Design the left-hand link of a steel track chain, 18,400 a year. It forms half of one pitch; rollers run along its top and a shoe is bolted under it.

Lengths run from the bushing's axis to the pin's, 135 mm ahead; sideways from the chain's middle. The bushing is 35.09 mm, 85 long, and is pressed in between 20 and 39 mm out. The pin is 22.09 mm, 130 long, pressed in outside the next link's bushing end. That end carries a 36 mm seal, which needs a room out to 47.

The rollers' surface passes 41 mm above the axes, the shoe 34 below. Shoe bolts, M12, come up at 45.5 along and 37 out, and at 89.5 and 50. Their square nuts are 19 wide and 13 high.

Each link pulls up to 21 kN, carries rollers with 24.5 kN, and grinds through sand.

The link is cranked: its rear eye lies inside the front eye of the link behind, so a chain needs only one shape a side. At 18,400 a year that is a forging, in 42CrMo4, with 5 degrees of draft. Rail, foot, bores and window are then cut.

Both eyes have a 30 mm radius. The thinner one, round the bushing, sees about 50 MPa from the straight pull of 21 kN. The pull also steps 26 mm sideways between the grips of bushing and pin; half of that moment, 270 N m, bends this eye with about 200 MPa more. The pin's press, 0.09 mm on 22, stresses its bore hardest, to about 740 MPa. So the forging is quenched and tempered to about 340 HB, which yields near 900 MPa, before it is cut. Then wear rules, not strength. The rail is hardened. It is about 40 mm wide in the middle of the link, but only 19 at each end, where it overlaps the next link's.

One window, 67 x 40 mm, takes both nuts. It leaves 14 mm of foot under them, and its walls stop the nuts turning. The bolt holes are 12.5 mm.

The pin's eye has a counterbore, 36 mm wide and 6 deep, for the seal. A 4 mm boss on its outside gives back grip, so the pin is held over 17 mm.

The model, in build123d:

```python
"""Left link: X from the bushing's axis to the pin's, Y to the rail. Z = 0 lies 40 mm out from the chain's middle, and Z runs inward."""

import functools
import math
from build123d import *

PITCH = 135
RAIL, FOOT, EAR_R = 41, 34, 30  # from the pins' line to the rail, to the shoe, and round the eyes
LINK_Y, LINK_HALF, LINK_GAP = 40, 20, 1  # a link's parting plane, its thickness each side of it, and each eye's play
RAIL_OVER, RAMP_FROM, RAMP_TO = 8, 33, 58
LINK_DRAFT, LINK_EDGE, LINK_STOCK = 5, 2, 3
BOSS_D, BOSS_H = 44, 4
WINDOW_L, WINDOW_H, WINDOW_R = 67, 40, 6
PIN_D = 22
BUSHING_D = 35
CHAIN_SEAL_D = 36
CHAIN_SEAL_DEEP = 6
SHOE_BOLTS = [(PITCH / 2 - 22, 37), (PITCH / 2 + 22, 50)]
SHOE_BOLT_HOLE = 12.5
LOW = (Align.CENTER, Align.CENTER, Align.MIN)


def outline(points, plane=Plane.XY):
    """A sketch through corners (x, y); a third number rounds that corner."""
    with BuildSketch(plane) as sketch:
        with BuildLine():
            Polyline(*[p[:2] for p in points], close=True)
        make_face()
        for x, y, r in (p for p in points if len(p) == 3):
            fillet(sketch.vertices().sort_by_distance((x, y, 0))[0], r)
    return sketch.sketch


def half_section(points):
    """A sketch of (radius, height) corners, to be revolved about Z."""
    return outline(points, Plane.XZ)


def polar(r, angle, centre=(0, 0)):
    return centre[0] + r * math.cos(angle), centre[1] + r * math.sin(angle)


def wrapped(circles):
    """The sketch that a taut band encloses round circles (x, y, r), taken anticlockwise."""
    pairs = list(zip(circles, circles[1:] + circles[:1]))
    normals = [math.atan2(b[1] - a[1], b[0] - a[0]) - math.acos((a[2] - b[2]) / math.dist(a[:2], b[:2])) for a, b in pairs]
    with BuildSketch() as sketch:
        with BuildLine():
            for (a, b), n, after in zip(pairs, normals, normals[1:] + normals[:1]):
                Line(polar(a[2], n, a), polar(b[2], n, b))
                ThreePointArc(polar(b[2], n, b), polar(b[2], n + (after - n) % math.tau / 2, b), polar(b[2], after, b))
        make_face()
    return sketch.sketch


def link_outline():
    """A link's outline at the parting, with stock on rail and foot."""
    rail, foot = RAIL + LINK_STOCK - 7, 8 - FOOT - LINK_STOCK
    return wrapped([(0, 0, EAR_R), (30, foot, 8), (PITCH - 30, foot, 8), (PITCH, 0, EAR_R), (PITCH + RAIL_OVER - 7, rail, 7), (7 - RAIL_OVER, rail, 7)])


@functools.cache
def link_body():
    """The offset body of a right link: X from bushing to pin, Y to the rail, Z outward."""
    top, far = LINK_HALF + BOSS_H, EAR_R + 10
    with BuildPart() as body:
        extrude(link_outline(), LINK_HALF, taper=LINK_DRAFT, both=True)
        fillet(body.edges().group_by(Axis.Z)[0] + body.edges().group_by(Axis.Z)[-1], LINK_EDGE)
        lean = (RAMP_TO - RAMP_FROM) / LINK_HALF
        step = [(-far, -LINK_GAP), (RAMP_FROM, -LINK_GAP, 6), (RAMP_FROM + lean * (top + LINK_GAP), top), (-far, top)]
        extrude(outline(step, Plane.XZ), 2 * RAIL, both=True, mode=Mode.SUBTRACT)
        extrude(outline([(PITCH - p[0], -p[1], *p[2:]) for p in step], Plane.XZ), 2 * RAIL, both=True, mode=Mode.SUBTRACT)
        with Locations((PITCH, 0, LINK_HALF)):
            Cone(BOSS_D / 2, BOSS_D / 2 - BOSS_H, BOSS_H, align=LOW)
    return body.part


@functools.cache
def make_right_link():
    with BuildPart() as link:
        add(link_body())
        with Locations((PITCH / 2, RAIL + 5), (PITCH / 2, -FOOT - 5)):  # rail and foot are milled
            Box(2 * PITCH, 10, 4 * LINK_HALF, mode=Mode.SUBTRACT)
        with BuildSketch():
            Circle(BUSHING_D / 2)
            with Locations((PITCH / 2, 0)):
                RectangleRounded(WINDOW_L, WINDOW_H, WINDOW_R)
            with Locations((PITCH, 0)):
                Circle(PIN_D / 2)
        extrude(amount=2 * LINK_HALF, both=True, mode=Mode.SUBTRACT)
        recess = [(0, 0), (CHAIN_SEAL_D / 2, 0), (CHAIN_SEAL_D / 2, CHAIN_SEAL_DEEP, 0.5), (0, CHAIN_SEAL_DEEP)]
        revolve(Pos(PITCH, 0, LINK_GAP) * half_section(recess), Axis((PITCH, 0, 0), (0, 0, 1)), mode=Mode.SUBTRACT)
        with Locations((0, 0, -LINK_HALF)):  # lead-ins for bushing and pin
            Cone(BUSHING_D / 2 + 1, BUSHING_D / 2, 1, align=LOW, mode=Mode.SUBTRACT)
        with Locations((PITCH, 0, LINK_GAP + CHAIN_SEAL_DEEP)):
            Cone(PIN_D / 2 + 0.5, PIN_D / 2, 0.5, align=LOW, mode=Mode.SUBTRACT)
        with BuildSketch(Plane.XZ):
            with Locations([(x, y - LINK_Y) for x, y in SHOE_BOLTS]):
                Circle(SHOE_BOLT_HOLE / 2)
        extrude(amount=FOOT, mode=Mode.SUBTRACT)
    return link.part


with BuildPart() as link:
    add(make_right_link())
    mirror(about=Plane.XY, mode=Mode.REPLACE)

result = link.part
```
